- Floor between the base and the cabinet of a delivery robot. It carries the cabinet and keeps spills off the electronics below.
- Datum: centre of its top face; x across, y rearward.
- Below: two side frames with tabs 38 wide, from x ±85 to ±114, at y −76, 0 and 76; M5 threads at x ±105.
- Cabinet: side walls at x ±168 to ±170, on feet bent inward and held by M5 screws from above at x ±152, y −130, 20 and 170.
- Front sill: M4 screws from above at x 0 and ±120, y −198.
- Skin panels: tongues 24 × 3, reaching 7 down, centred at (±189.5, ±140) and (±90, 234.5).
- Base shells: they meet at y 0, with inner faces at x ±198.8. The seam needs backing.
- Cable trunk: a grommet for a 30 hole at (35, 210).
- Outline: inside 400 × 490, corners of radius 80.
- Load: 40 kg, payload included.
- 1,000 a year.

The cabinet's walls stand 55 mm outside the frames' tabs, so the deck works as a short cantilever on each side. Half of 40 kg is 196 N, which makes 10,800 N mm. If only the three 38 mm strips over the tabs carried it, 3 mm sheet would see 63 MPa. Plain DC01 is enough, laser cut, flat and powder coated.

It is closed except for its slots and holes, but it has no rim, so it does not hold a spill. Left open round the leads, the 24 mm bore of the trunk's grommet would let liquid follow them to the electronics. A split plug of closed-cell foam, 26 mm across, is therefore squeezed into that bore once the leads are through. What runs off the edge in front and behind, or through the tongues' slots, lands on the roofs of the lidars' slots in the base shells. Both roofs slope inward, so it runs on to the electronics. The base shells' designer is asked to stick a strip of closed-cell foam, 5 mm high, along the whole of each roof's inner edge. Beside each end of the strip, on the skin's side, the shells also need a 4 mm hole drilled down into the slot, whose floor slopes outward. The deck stays as it is for that, but until the shells have these strips and holes, a spill can still reach the electronics over the roofs. What runs off the sides between the two roofs comes down close to the skin, and any electrics there must bear drips. The outline lies 5.2 mm inside the skin. At mid-length an ear 30 mm long on each side reaches out to 198.3, which is 0.5 mm behind the shells' seam.

The tongues' slots are 24.8 × 3.6 mm, with 3.5 mm of sheet left outside them. Screws that come from above need threads here, and 3 mm of sheet gives few turns. The cabinet and sill holes are therefore sized for clinch nuts. The frame screws get 5.5 mm clearance holes.

The part in build123d (millimetres):

```python
"""Deck. Drawn at its height in the robot: z = 0 is the ground, and the top face lies at z = 270."""

from build123d import *

HALF_W, HALF_D, CORNER = 200, 245, 80  # plan of the cabinet
WALL = 3
DECK_TOP = 270
TAB_Y = 140
TAB_X = 90
TAB_W = 24
TONGUE_IN = 12
SILL_SCREWS = [(x, -198) for x in (-120, 0, 120)]
CLEAR = {3: 3.4, 4: 4.5, 5: 5.5, 6: 6.6}  # clearance holes
CLINCH = {3: (4.2, 6.3, 1.5), 4: (5.4, 7.9, 2), 5: (6.4, 8.7, 2), 6: (8.7, 11, 4)}  # self-clinching nuts: shank, body, height
NUT_HOLE = {d: nut[0] for d, nut in CLINCH.items()}
BOTH = (-1, 1)
DECK_T, DECK_IN, DECK_EAR = 3, 5.2, (198.3, 30)  # the last: reach and width of the ears that back the shells' seam
DECK_SCREWS = [(105, y) for y in (-76, 0, 76)]
GROMMET_HOLE = 30  # a split foam plug closes the grommet's bore round the leads
GROMMET_Y = 210
SIDE_FEET = [(152, y) for y in (-130, 20, 170)]
TRUNK_XS = (35, -45)


def mirrored(points):
    """The points of the +x side, on both sides."""
    return [(s * x, *rest) for s in BOTH for x, *rest in points]


def drill_at(points, d):
    """Round holes in the sketch that is open."""
    return [Pos(*at) * Face(Wire.make_circle(d / 2)) for at in points]


slot_in, slot = TONGUE_IN - WALL / 2, (TAB_W + 0.8, WALL + 0.6)
with BuildPart() as deck:
    with BuildSketch(Plane.XY.offset(DECK_TOP - DECK_T)):
        RectangleRounded(2 * (HALF_W - DECK_IN), 2 * (HALF_D - DECK_IN), CORNER - DECK_IN)
        RectangleRounded(2 * DECK_EAR[0], DECK_EAR[1], 2)
        with GridLocations(2 * (HALF_W - slot_in), 2 * TAB_Y, 2, 2):  # for the panels' tongues
            Rectangle(*slot[::-1], mode=Mode.SUBTRACT)
        with Locations(*mirrored([(TAB_X, HALF_D - slot_in)])):
            Rectangle(*slot, mode=Mode.SUBTRACT)
        add(drill_at(mirrored(DECK_SCREWS), CLEAR[5]) + drill_at(mirrored(SIDE_FEET), NUT_HOLE[5]) + drill_at(SILL_SCREWS, NUT_HOLE[4]) + drill_at([(TRUNK_XS[0], GROMMET_Y)], GROMMET_HOLE), mode=Mode.SUBTRACT)
    extrude(amount=DECK_T)

result = deck.part
```
